- Second stage of a small toy gearbox: takes 3.2:1 from a 10-tooth pinion and gives 3.4:1 to a 34-tooth gear.
- Datum: its own axis, and the top of the boss below it.
- Driving pinion: module 0.5, shift +0.3, centre at 10.5 mm, from height 3.2 mm upward.
- Driven gear: module 0.5, shift −0.3, centre at 11.0 mm, heights 0.4 to 2.9 mm. Above that its hub is 4.5 mm thick.
- Pin: steel, 2.0 mm, fixed, ending at 6.4 mm.
- A fixed post 2.4 mm across ends at 5.8 mm, 3.5 mm from the axis, and keeps the gear down.
- Duty: about 870 rpm, greased; 21 mN m with the motor stalled.
- 100,000 a year, dropped in by hand.

With the neighbours' tooth counts given, the wheel has 32 teeth and the pinion 10. An unshifted pinion of 10 teeth would be badly undercut, so it is shifted by +0.3 and the wheel by −0.3. The centre distances then stay at the standard 10.5 and 11.0 mm.

Acetal suits the greased pin, and moulding makes both sets of teeth in one piece. The pinion is 3.2 mm long and covers the driven gear's whole face even when the gear floats. The wheel is 2.2 mm thick and 16.7 mm over its tips, which leaves about 0.4 mm to the driven gear's hub.

Stalled, a pinion tooth carries 21 / 2.5 = 8.4 N. Over 2.5 mm of face, with a form factor of 0.25, that is about 27 MPa, which acetal bears.

The bore is 2.15 mm, with a small chamfer that finds the pin. The gate sits in a well 0.5 mm deep, so its stub cannot rub on the post above.

The model, in CadQuery:

```python
"""Middle gear. Its z counts from the floor under the toy: the datum, the top of the boss, is at z = 39.0, and the gear is drawn 0.2 above it."""

import math
import cadquery as cq

PIN_RUN = 2.15
BORE_LEAD = 0.2
MODULE, BACKLASH, SHIFT = 0.5, 0.12, 0.3
PINION_TEETH = 10
MIDDLE_TEETH = 32
MIDDLE_Z = (39.2, 42.4, 44.6)
GATE_R = 5.6
GATE_WELL = (2.4, 0.5)


def cos(degrees):
    return math.cos(math.radians(degrees))


def tan(degrees):
    return math.tan(math.radians(degrees))


def involute(angle):
    return math.tan(angle) - angle


def half_tooth(teeth, shift, radius, thinning=BACKLASH / 2):
    """Half the angle that a tooth fills at this radius, in radians."""
    pitch, pressure = MODULE * teeth / 2, math.radians(20)
    thickness = MODULE * (math.pi / 2 + 2 * shift * math.tan(pressure)) - thinning
    return thickness / (2 * pitch) + involute(pressure) - involute(math.acos(min(pitch * math.cos(pressure) / radius, 1)))


def flank(teeth, shift):
    """Root, foot, middle and tip of a flank as (radius, half angle)."""
    pitch = MODULE * teeth / 2
    root, tip = pitch + MODULE * (shift - 1.2), pitch + MODULE * (shift + (0.9 if shift > 0 else 1))
    foot = max(pitch * cos(20), root + 0.1)
    return [(r, half_tooth(teeth, shift, r)) for r in (root, foot, 0.6 * foot + 0.4 * tip, tip)]


def toothed(teeth, side, z):
    """The outline of a wheel from one flank, at this height."""
    root, half = side[0]
    wheel = cq.Workplane("XY", origin=(0, 0, z)).moveTo(root * math.cos(half), -root * math.sin(half))
    for k in range(teeth):
        rise, fall, following = (
            [(r * math.cos(2 * math.pi * n / teeth + s * a), r * math.sin(2 * math.pi * n / teeth + s * a)) for r, a in side]
            for n, s in ((k, -1), (k, 1), (k + 1, -1))
        )
        wheel = (
            wheel.lineTo(*rise[1])
            .threePointArc(rise[2], rise[3])
            .lineTo(*fall[3])
            .threePointArc(fall[2], fall[1])
            .lineTo(*fall[0])
            .lineTo(*following[0])
        )
    return wheel.close()


def spur(teeth, shift, bottom, top):
    return toothed(teeth, flank(teeth, shift), bottom).extrude(top - bottom)


foot, step, top = MIDDLE_Z
well_d, well_depth = GATE_WELL

# The well in the top face widens toward its mouth.
gate_well = cq.Solid.makeCone(
    well_d / 2,
    well_d / 2 + well_depth * tan(10),
    well_depth,
    cq.Vector(GATE_R, 0, top - well_depth),
    cq.Vector(0, 0, 1),
)

result = (
    spur(PINION_TEETH, SHIFT, foot, step)
    .union(spur(MIDDLE_TEETH, -SHIFT, step, top))
    .faces("<Z")
    .workplane(origin=(0, 0, foot))
    .cskHole(PIN_RUN, PIN_RUN + 2 * BORE_LEAD, 90)
    .cut(cq.Workplane(obj=gate_well))
)
```
